For the screen housing of a delivery robot, 600 a year, this is the front half that people see and touch. Origin in the middle of its face, z outward, y up. A 10.1 inch touch panel, 235 x 143 and 6 thick with its gasket, lies behind the face; its raised glass is 223.4 x 126.4. A metal plate presses it forward, with M3 screws at (±126, ±34), and behind that sits a computer board. The rear half meets this one at z -40 and is screwed to it with M3 at (±126, ±74), its own bosses ending at z -14. Four microphones lie at y 77, 35 apart. A push button and a service socket, both for 12 mm holes, go in the side at x -140, z -22, at y -12 and 12. Users press the glass with up to 60 N.

A visible shell with eight bosses and a screen window is a moulding; ABS gives a good white surface and takes melted-in inserts.

It is 280 x 180 and 40 deep, so that panel, board and side buttons all mount in this half and can be tested before the head is closed. Walls are 2.5, with 1 degree of draft and a 3.5 edge round the face.

The window is 224 x 127, 0.3 clear of the glass. Four bosses beside the panel are exactly 6 high, the panel's thickness with its gasket squeezed, so the plate stops on them and can't crush the panel. A 60 N press goes back into that plate; at a corner of the glass it puts about 56 N on one screw. Four longer bosses at the corners reach z -14 for the rear half.

The microphones get 2.5 holes, moulded in, and there is one more at (-120, 63). The two 12.2 side holes are drilled afterwards, so the mould needs no slides.

The part in CadQuery (millimetres):

```python
"""Head bezel."""

import math
import cadquery as cq

SIDES = (1, -1)


def four(x, y):
    return [(sx * x, sy * y) for sy in (-1, 1) for sx in SIDES]


def tan(degrees):
    return math.tan(math.radians(degrees))


BUTTON_D = 12
HEAD_W = 280
HEAD_H = 180
HEAD_R = 22
BEZEL_D = 40
HEAD_EDGE = 3.5
HEAD_T, DRAFT = 2.5, 1
SCREEN_W, SCREEN_H = 224, 127  # 10.1 inch panel, 1024 x 600: its active area is 222.7 x 125.3
PANEL_T = 6
MIC_PITCH, MIC_Y, LAMP_AT = 35, 77, (-120, 63)
SHELL_AT, SHELL_BOSS_Z = four(126, 74), -14
CLAMP_PLATE_AT = four(126, 34)
SIDE_BUTTON_AT = (-12, -22)
SERVICE_Y = 24


def rounded(w, h, r):
    return cq.Sketch().rect(w, h).vertices().fillet(r)


def head_shell(depth, inset):
    """The body of the bezel, from its seam."""
    return (
        cq.Workplane("XY", origin=(0, 0, -BEZEL_D))
        .placeSketch(rounded(HEAD_W - 2 * inset, HEAD_H - 2 * inset, HEAD_R - inset))
        .extrude(depth - inset, taper=DRAFT)
        .faces(">Z")
        .edges()
        .fillet(HEAD_EDGE - inset)
    )


def boss(body, points, z0, z1, d, hole, seat=6):
    """Drafted bosses from their root z0 to their tip z1, cored to the root; only the insert's seat is straight."""
    high = z0 - z1
    tips = cq.Workplane("XY", origin=(0, 0, z1)).pushPoints(points)
    post = cq.Solid.makeCone(d / 2, d / 2 + high * tan(DRAFT), high + 0.5)
    core = cq.Solid.makeCone(hole / 2, hole / 2 - high * tan(DRAFT), high)
    return (
        body.union(tips.eachpoint(lambda loc: post.moved(loc), True))
        .cut(tips.eachpoint(lambda loc: core.moved(loc), True))
        .cut(tips.circle(hole / 2).extrude(min(seat, high)))
    )


SIDE_BUTTON = cq.Plane(
    cq.Location(
        ((BEZEL_D + SIDE_BUTTON_AT[1]) * tan(DRAFT) - HEAD_W / 2, *SIDE_BUTTON_AT),
        (0, DRAFT - 90, 0),
    )
)

bezel = head_shell(BEZEL_D, 0).cut(head_shell(BEZEL_D, HEAD_T))
bezel = boss(bezel, SHELL_AT, -HEAD_T, SHELL_BOSS_Z, 7.5, 4)
bezel = boss(bezel, CLAMP_PLATE_AT, -HEAD_T, -HEAD_T - PANEL_T, 7.5, 4)

screen = cq.Workplane("XY").placeSketch(rounded(SCREEN_W, SCREEN_H, 1)).extrude(-HEAD_T)
mics = (
    cq.Workplane("XY", origin=(0, MIC_Y, 0))
    .rarray(MIC_PITCH, 1, 4, 1)
    .circle(1.25)
    .extrude(-HEAD_T)
)
lamp = cq.Workplane("XY").pushPoints([LAMP_AT]).circle(1.25).extrude(-HEAD_T)
bezel = bezel.cut(screen).cut(mics).cut(lamp)

side_holes = (
    cq.Workplane(SIDE_BUTTON)
    .pushPoints([(0, 0), (0, SERVICE_Y)])
    .circle(BUTTON_D / 2 + 0.1)
    .extrude(2 * HEAD_T, both=True)
)
result = bezel.cut(side_holes)
```
